In a bedside robot's column, a hand-turned screw raises a plate that carries two arms. The plate runs on the column's front, and the screw stands inside. This part joins the two. The datum is the screw's axis.

Requirements:
- Fix to the plate's rear face, 59 mm in front of the axis, with two M6 screws that come through the plate one above the other, 16 mm apart.
- Pass between two guide blocks, 20 mm apart, and through the column's 24 mm slot, whose lips lie 33 to 43 mm in front of the axis.
- Take a flanged nut from below: body 17.9 mm across and 20 mm long, two M4 screws 13 mm either side of the axis.
- Carry 280 N along the screw.
- Stay within 22 mm either side of the axis inside the column, where cables run.
- 40 a year, in a dry, closed space.

The load sits 59 mm behind the plate, so 280 N makes 16.5 N m at the joint. That sets the height. At 30 mm, with the screws 7 and 23 mm up, the lower screw works 23 mm from the top edge and sees at most 0.72 kN, which is little for an M6.

The neck is 18 mm wide, leaving 1 mm beside each guide block and 3 mm beside each lip of the slot. Bending at the plate, less the two M6 holes, is 16,500 / 2,380 = 7 MPa. Inside the column the part widens to 36 mm, so that the M4 threads have metal round them.

The nut's body sits in an 18 mm through bore and its flange bears on the underside, so the weight presses on the flange and doesn't hang on the M4 screws. I mill it from 6061 bar: one outline, then holes from below and from the front. The M6 threads are 15 mm deep.

The model, in CadQuery:

```python
"""Nut holder. About the lift screw's axis; its neck reaches between the lift blocks and through the column's slot."""

from math import radians, tan
import cadquery as cq

PITCH = {3: 0.5, 4: 0.7, 5: 0.8, 6: 1, 8: 1.25, 10: 1.5, 16: 2}
BLOCK_W = 32
BLOCK_H = 16
COLUMN_Y = 35
LIFT_SCREW_Y = 8
LIFT_RAIL_X = 26
PLATE_BACK = -COLUMN_Y - BLOCK_H
HOLDER_H = 30
HOLDER_SCREWS = (7, 23)
LIFT_NUT_HOLES = 13


def tap(d, depth):
    """A tapped hole that enters at the origin and runs along Z, with its core drilled deeper than the thread."""
    core, below = (d - PITCH[d]) / 2, 3 * PITCH[d]
    return (
        cq.Workplane("XZ")
        .polyline([
            (0, 0),
            (d / 2, 0),
            (d / 2, depth),
            (core, depth),
            (core, depth + below),
            (0, depth + below + core * tan(radians(20))),
        ])
        .close()
        .revolve(360, (0, 0), (0, 1))
    )


neck, front = LIFT_RAIL_X - BLOCK_W / 2 - 1, PLATE_BACK - LIFT_SCREW_Y

part = (
    cq.Workplane("XY")
    .polyline([
        (neck, front), (neck, -24), (18, -14), (18, 18),
        (-18, 18), (-18, -14), (-neck, -24), (-neck, front),
    ])
    .close()
    .extrude(HOLDER_H)
)
part = part.edges("|Z and >Y").fillet(16)
part = (
    part.edges("|Z")
    .edges(cq.selectors.BoxSelector((-19, -25, -1), (19, -13, HOLDER_H + 1)))
    .fillet(7)
)

part = part.cut(cq.Workplane("XY").circle(18 / 2).extrude(HOLDER_H))

for x in (-LIFT_NUT_HOLES, LIFT_NUT_HOLES):
    part = part.cut(tap(4, 10).translate((x, 0, 0)))

for z in HOLDER_SCREWS:
    part = part.cut(tap(6, 15).rotate((0, 0, 0), (1, 0, 0), -90).translate((0, front, z)))

result = part
```
